This part is the lever inside a prosthetic elbow: it joins the upper arm's turntable to a 10 mm axle on the elbow axis, 10.02 mm thick where it sits in the part, and to a 5 mm crank pin 22 mm from it, both fixed in it. With x backward and z up the upper arm from the elbow axis, the pin lies at x 10.0, z -19.6; the turntable's base sits on top at z 10, with a groove 24.1 mm wide and 1 mm deep along x, and its four M3 screws come down at x -27 and 13, y ±8. Two push rods run beside the part from 12.3 mm off the middle and load the pin with up to 1.73 kN in all, a 1.8 mm cable comes down through a 7 mm hole at x -11 and must leave sideways, and the shop needs 12 a year.

Everything here is one profile seen along the axle, so I mill it from 7075-T6 plate, 24 mm thick. That width drops into the base's groove, which locates the block, and leaves 0.3 mm to each push rod.

Axle and crank pin are pressed into through bores with small lead-ins. Round the pin the block keeps 3 mm of metal, and it widens from there to the foot.

The worst load makes 1.73 kN x 22 mm = 38 N m, which tries to tip the block off the base. The foot therefore runs from x -30.3 to 16.5. The far pair of screws then has a lever of about 43 mm, so each pulls with some 440 N. Their threads are 6.3 mm deep, tapped in a jig.

A round-bottomed channel, 6.4 mm wide and 6.5 mm deep, crosses the top at x -11 and lets the cable out sideways.

The model, in build123d:

```python
"""Crank block."""

import math
from build123d import *

Y = Vector(0, 1, 0)
Z = Vector(0, 0, 1)
CUT = Mode.SUBTRACT
LEAD_IN = 0.3  # chamfer of seats and spigots
TIGHT = 0.02  # interference of a press fit
PITCH = {1.6: 0.35, 2: 0.4, 2.5: 0.45, 3: 0.5, 4: 0.7}
COLLAR_AHEAD = 7  # of the elbow axis
LEAD_HOLE_X = -4
BASE_SCREWS = [(x, y) for x in (-20, 20) for y in (-8, 8)]
BLOCK_TOP = 10
BLOCK_W = 24  # crank block
CRANK_R = 22
CRANK_BEHIND = 27
CRANK_PIN_D = 5
AXLE_D = 10


def sin(angle):
    return math.sin(math.radians(angle))


def cos(angle):
    return math.cos(math.radians(angle))


def polar(r, angle, about=(0, 0)):
    return about[0] + r * cos(angle), about[1] + r * sin(angle)


def frame(at, z, x=None):
    return Plane(origin=at, z_dir=z, x_dir=x).location


def outline(*corners):
    """A face through corners (u, v) or (u, v, radius)."""
    face = Face(Wire.make_polygon([(c[0], c[1], 0) for c in corners]))
    for u, v, r in (c for c in corners if len(c) > 2):
        face = face.fillet_2d(r, [min(face.vertices(), key=lambda p: math.hypot(p.X - u, p.Y - v))])
    return face


def oblong(u0, u1, v0, v1, r=0):
    return outline(*[(u, v, r) if r else (u, v) for u, v in ((u0, v0), (u1, v0), (u1, v1), (u0, v1))])


def belt(*wheels):
    """The face inside a belt that runs anticlockwise round wheels (u, v, radius); it runs outside those with a negative radius."""
    runs = []
    for (u0, v0, r0), (u1, v1, r1) in zip(wheels, wheels[1:] + wheels[:1]):
        side = math.degrees(math.atan2(v1 - v0, u1 - u0) - math.acos((r0 - r1) / math.hypot(u1 - u0, v1 - v0)))
        runs.append((polar(r0, side, (u0, v0)), polar(r1, side, (u1, v1)), side))
    edges = []
    for (u, v, r), before, run in zip(wheels, runs[-1:] + runs[:-1], runs):
        wrap = (run[2] - before[2]) % 360 - 360 * (r < 0)
        if r:
            edges.append(Edge.make_three_point_arc(before[1], polar(r, before[2] + wrap / 2, (u, v)), run[0]))
        edges.append(Edge.make_line(run[0], run[1]))
    return Face(Wire(edges))


def along_y(sketch, y0, y1, mode=Mode.ADD):
    """Extrudes a sketch drawn in x and z."""
    extrude(Plane.XZ.offset(-y0) * sketch, y1 - y0, dir=Y, mode=mode)


def turned(*profile, at=(0, 0, 0), way=Z, mode=Mode.ADD):
    """Revolves a profile of (radius, height) or (radius, height, fillet) about the line through at."""
    revolve(frame(at, way) * (Plane.XZ * outline(*profile)), Axis(at, way), mode=mode)


def hole(at, way, d, depth, lead=0.0):
    """A flat-bottomed hole or seat, with a lead-in chamfer."""
    mouth = [(d / 2 + lead, 0), (d / 2, lead)] if lead else [(d / 2, 0)]
    turned((0, 0), *mouth, (d / 2, depth), (0, depth), at=at, way=way, mode=CUT)


def tapped(at, way, d, depth):
    """A blind thread, drilled two pitches deeper."""
    core, end = (d - PITCH[d]) / 2, depth + 2 * PITCH[d]
    turned((0, 0), (d / 2, 0), (d / 2, depth), (core, depth), (core, end), (0, end + 0.6 * core), at=at, way=way, mode=CUT)


CRANK_PIN = polar(CRANK_R, CRANK_BEHIND - 90)

lead = LEAD_HOLE_X - COLLAR_AHEAD
with BuildPart() as block:
    along_y(belt((-30.3, BLOCK_TOP, 0), (-28.3, 2.5, 2), (-13.5, -4.6, -5), (*CRANK_PIN, 5.5), (17.5, -4, -4), (14.5, 2.3, 2), (16.5, BLOCK_TOP, 0)), -BLOCK_W / 2, BLOCK_W / 2)
    along_y(oblong(lead - 3.2, lead + 3.2, 3.5, BLOCK_TOP + 5, 3.15), -BLOCK_W, BLOCK_W, CUT)  # way for the electrode lead
    hole((0, -BLOCK_W / 2, 0), Y, AXLE_D, BLOCK_W, LEAD_IN)
    hole((CRANK_PIN[0], -BLOCK_W / 2, CRANK_PIN[1]), Y, CRANK_PIN_D - TIGHT, BLOCK_W, LEAD_IN)
    for x, y in BASE_SCREWS:
        tapped((x - COLLAR_AHEAD, y, BLOCK_TOP), -Z, 3, 6.3)

result = block.part
```
